In a steering servo this deck carries the gears above and the motor and sensor below. Heights are from the face the gear cover bears on, x from the middle. It drops into a 38 x 18 mm recess (R1.6) with its ledge at -3, inside a 0.6 mm seal ring, and centres the cover's round-ended hollow of 37 x 17.6 mm. Below the ledge the case is 17.2 mm wide inside, with a neck of 11.6 mm from x = -16 to -14.8, and the motor's cradle wall, of 10 mm outer radius, stands about x = 8.2. Four 2 mm screws pass at (±17.2, ±7.2). It holds a 13 x 3.5 mm bearing at x = -9.7, top at -1, loaded to 290 N; a 4.04 mm bush at x = 0.7, flange at -1; and a 1.5 mm axle at x = 8.95, from 1.5 up, inside a turning bell of 6.6 mm bore whose pinion rests at 4.9. A wheel of 6.3 mm radius turns at x = 0.7, from -0.7 to 0.3, driven by a 3.5 mm motor pinion at x = 8.2. Motor (face -3, M1.6 screws at y = ±5.2) and sensor (x = -9.7, face -5.9, 1.6 mm screws at y = ±6.7, ears at -9.8) have 4.6 mm noses. A circuit board of 29 x 15.2 mm, centred, rests at -23.4, with its -x end on this deck. Yearly need: 50,000.

One moulding in PA6-GF30 sets all its shaft seats from a single tool, so none is adjusted at assembly.

- The plate is 37.9 x 17.9 mm and 3 mm deep, with a 2 mm floor. The screw holes are only 2.1 mm, which keeps 0.7 mm of wall behind the seal.
- The spigot is 0.2 mm loose in the cover, except at six pads that are 0.06 mm tight. They centre the cover without a full-length press fit.
- A 6 mm post holds the axle in a 1.49 mm hole, 3.4 mm deep. Its side is hollowed to clear the wheel, and a 4.1 mm pocket from below houses the motor pinion. Hollow and pocket meet in a window where the mould halves shut off, so no side action is needed.
- The bearing sits in a well with a 12.94 mm seat and a wall of about 1.1 mm.
- Bosses carry the sensor's screws, and two slender legs reach down to the board.

The part in CadQuery (millimetres):

```python
"""Gear deck. Its origin lies in the shoulders that the gear cover bears on."""

from math import radians, tan
import cadquery as cq


class Gear:
    """Involute teeth, with the first tooth on +x."""

    def __init__(self, module, teeth, shift, short=0):
        self.module = module
        self.teeth = teeth
        self.shift = shift
        self.short = short  # modules by which the tips are turned down, for a land of 0.4 modules

    @property
    def pitch_r(self):
        return self.module * self.teeth / 2

    @property
    def tip_r(self):
        return self.pitch_r + self.module * (1 + self.shift - self.short)


CASE_L = 40
CASE_W = 20
BOTTOM_H, MIDDLE_H = 5.1, 21.8
SEAM_GAP = 0.1
SEAM_Z = BOTTOM_H + MIDDLE_H + 2 * SEAM_GAP
DRAFT, LEAD_IN, ROOT_R = 0.6, 0.3, 0.4
SCREW_X, SCREW_Y = 17.2, 7.2
REGISTER_L, REGISTER_W, REGISTER_R, REGISTER_PLAY = 38, 18, 1.6, 0.1  # the recess in the case that centres the deck
MOTOR_PINION, FIRST_WHEEL = Gear(0.3, 9, 0.45, short=0.15), Gear(0.3, 41, -0.45)
SECOND_PINION, THIRD_WHEEL = Gear(0.3, 10, 0.45, short=0.15), Gear(0.3, 45, -0.45)
THIRD_PINION, OUTPUT_WHEEL = Gear(0.4, 11, 0.4, short=0.1), Gear(0.4, 41, -0.4)
OUTPUT_X = -9.7
CENTRE_X = OUTPUT_X + OUTPUT_WHEEL.pitch_r + THIRD_PINION.pitch_r
FAR_X = CENTRE_X + THIRD_WHEEL.pitch_r + SECOND_PINION.pitch_r
MOTOR_X = CENTRE_X + FIRST_WHEEL.pitch_r + MOTOR_PINION.pitch_r
FIRST_T = 1
FIRST_PINION_L = 3
SECOND_PINION_L = 4.1
THIRD_PINION_L = 6.7
WHEEL_GAP = 0.4
FAR_AXLE_D = 1.5
POST_PRESS = 0.01
BUSH_D = 4
FLANGE_T = 0.3
DECK_DEPTH, DECK_T = 3, 2
FLOOR_Z = DECK_T - DECK_DEPTH
FIRST_Z = FLOOR_Z + FLANGE_T
SECOND_Z = FIRST_Z + FIRST_T + WHEEL_GAP
THIRD_Z = FIRST_Z + FIRST_PINION_L
TRAIN_TOP = THIRD_Z + THIRD_PINION_L
POST_Z = TRAIN_TOP - SECOND_PINION_L
LOWER_D = 13
LOWER_W = 3.5
LOWER_Z = FLOOR_Z - LOWER_W
LOWER_SHOULDER = 0.6
RING_RELIEF = 0.2
SEAT_PRESS = 0.06
ROOM_L = 37
ROOM_W = 17.6
SPIGOT_H, SPIGOT_T, SPIGOT_PLAY = 1.2, 1.3, 0.2
PAD_W, PAD_PITCH, PAD_PRESS = 5, 14, 0.06  # six pads on the spigot are tight in the gear cover
POST_D, POST_CLEAR, SOCKET_H, PINION_ROOM_D = 6, 0.2, 3.4, 4.1
WELL_D, WELL_FLOOR = 15.2, 1.4  # the well of the lower bearing
POT_Z = LOWER_Z - WELL_FLOOR
POT_BOSS_D, SMALL_PILOT_D, SMALL_CLEAR_D = 3.4, 1.3, 1.8
LEG_X, LEG_Y, LEG_D = -13.5, 6.6, 1.8  # two legs that the board's -x end seats on
DECK_SCREW_D = 2.1  # close round the screws, which leaves a wall behind the seal's corners
GATE_RECESS, GATE_RECESS_W = 0.4, 2.4  # sinks the gate mark
MOTOR_L = 20
NOSE_D = 4.6
NOSE_H = 0.8
NOSE_PLAY = 0.04
FOOT_H = 0.4
MOTOR_SCREW_Y = 5.2
POT_H = 4.4
POT_EAR_Y = 6.7
POT_EAR_T = 0.5
POT_SCREW_L = 4
BOARD_TOP = SEAM_Z - DECK_DEPTH - MOTOR_L - FOOT_H


def level(z, x=0):
    return cq.Workplane("XY", origin=(x, 0, z))


def deck_post():
    """The post of the far axle, hollowed on one side for the first wheel."""
    height = POST_Z - FLOOR_Z
    hollow = level(FLOOR_Z, CENTRE_X).circle(FIRST_WHEEL.tip_r + POST_CLEAR).extrude(height, taper=-DRAFT)
    return level(FLOOR_Z, FAR_X).circle(POST_D / 2).extrude(height, taper=DRAFT).cut(hollow)


def pinion_room():
    """The pocket under the post in which the motor pinion turns."""
    return (
        level(-DECK_DEPTH, MOTOR_X)
        .circle(PINION_ROOM_D / 2)
        .extrude(DECK_DEPTH + SECOND_Z + 0.1, taper=DRAFT)
    )


def seal_spigot():
    """The outline of the deck: it passes outside the screws, and a case seal is stretched round it."""
    return REGISTER_L - REGISTER_PLAY, REGISTER_W - REGISTER_PLAY, REGISTER_R - REGISTER_PLAY / 2


def spigot_pads():
    """Where the deck's spigot is tight in the gear cover: two pads on each side, and one at each end."""
    bars = (
        level(0)
        .rect(CASE_L, PAD_W)
        .extrude(SPIGOT_H)
        .rarray(PAD_PITCH, 1, 2, 1)
        .rect(PAD_W, CASE_W)
        .extrude(SPIGOT_H)
    )
    return (
        level(0)
        .slot2D(ROOM_L + PAD_PRESS, ROOM_W + PAD_PRESS)
        .extrude(SPIGOT_H, taper=DRAFT)
        .faces(">Z")
        .edges()
        .chamfer(LEAD_IN)
        .intersect(bars)
    )


ear_z, leg_z, slope = POT_Z - POT_H + POT_EAR_T, BOARD_TOP - SEAM_Z, tan(radians(DRAFT))
length, width, corner_r = seal_spigot()
deck = (
    level(0)
    .rect(length, width)
    .extrude(-DECK_DEPTH)
    .edges("|Z")
    .fillet(corner_r)
    .rarray(2 * SCREW_X, 2 * SCREW_Y, 2, 2)
    .circle(DECK_SCREW_D / 2)
    .cutBlind(-DECK_DEPTH)
    .moveTo(length / 2, 0)
    .rect(2 * GATE_RECESS, GATE_RECESS_W)
    .cutBlind(-DECK_DEPTH)
)

# Spigot that centres the gear cover
spigot = (
    level(0)
    .slot2D(ROOM_L - SPIGOT_PLAY, ROOM_W - SPIGOT_PLAY)
    .extrude(SPIGOT_H)
    .faces(">Z")
    .edges()
    .chamfer(LEAD_IN)
)
pocket = (
    level(FLOOR_Z)
    .slot2D(ROOM_L - SPIGOT_PLAY - 2 * SPIGOT_T, ROOM_W - SPIGOT_PLAY - 2 * SPIGOT_T)
    .extrude(SPIGOT_H - FLOOR_Z)
    .faces("<Z")
    .edges()
    .fillet(ROOT_R)
)
deck = deck.union(spigot).union(spigot_pads()).cut(pocket)

# Underside: the well of the lower bearing, the bosses of the potentiometer and the legs for the board
well_h = -DECK_DEPTH - POT_Z
deck = deck.union(
    cq.Workplane(obj=cq.Solid.makeCone(
        WELL_D / 2 - well_h * slope, WELL_D / 2, well_h, cq.Vector(OUTPUT_X, 0, POT_Z)
    ))
)
for x, y, z, d in ((OUTPUT_X, POT_EAR_Y, ear_z, POT_BOSS_D), (LEG_X, LEG_Y, leg_z, LEG_D)):
    for side in (y, -y):
        boss = cq.Solid.makeCone(
            d / 2, d / 2 - (z + DECK_DEPTH) * slope, -z - DECK_DEPTH, cq.Vector(x, side, z)
        )
        deck = deck.union(cq.Workplane(obj=boss))

# Seat of the lower bearing, and under it that of the potentiometer's nose
seat, relief, nose = (LOWER_D - SEAT_PRESS) / 2, LOWER_D / 2 - LOWER_SHOULDER, (NOSE_D + NOSE_PLAY) / 2
bearing_seat = (
    cq.Workplane("XZ", origin=(OUTPUT_X, 0, 0))
    .polyline([
        (0, POT_Z), (nose + LEAD_IN, POT_Z), (nose, POT_Z + LEAD_IN), (nose, LOWER_Z - RING_RELIEF),
        (relief, LOWER_Z - RING_RELIEF), (relief, LOWER_Z), (seat, LOWER_Z), (seat, FLOOR_Z - LEAD_IN),
        (seat + LEAD_IN, FLOOR_Z), (0, FLOOR_Z),
    ])
    .close()
    .revolve(360, (0, 0, 0), (0, 1, 0))
)
deck = deck.cut(bearing_seat)

# Post and sockets of the two axles
deck = (
    deck.union(deck_post())
    .cut(pinion_room())
    .cut(level(POST_Z, FAR_X).circle((FAR_AXLE_D - POST_PRESS) / 2).extrude(-SOCKET_H))
    .cut(level(FLOOR_Z, CENTRE_X).circle(BUSH_D / 2).extrude(-DECK_T))
)

# Seat of the motor's nose, and the screws of motor and potentiometer
motor_screws = (
    level(FLOOR_Z, MOTOR_X)
    .pushPoints([(0, MOTOR_SCREW_Y), (0, -MOTOR_SCREW_Y)])
    .circle(SMALL_CLEAR_D / 2)
    .extrude(-DECK_T)
)
pot_screws = (
    level(ear_z, OUTPUT_X)
    .pushPoints([(0, POT_EAR_Y), (0, -POT_EAR_Y)])
    .circle(SMALL_PILOT_D / 2)
    .extrude(POT_SCREW_L + 0.2)
)
deck = (
    deck.cut(level(-DECK_DEPTH, MOTOR_X).circle(nose).extrude(NOSE_H + 0.2))
    .cut(motor_screws)
    .cut(pot_screws)
)

result = deck
```
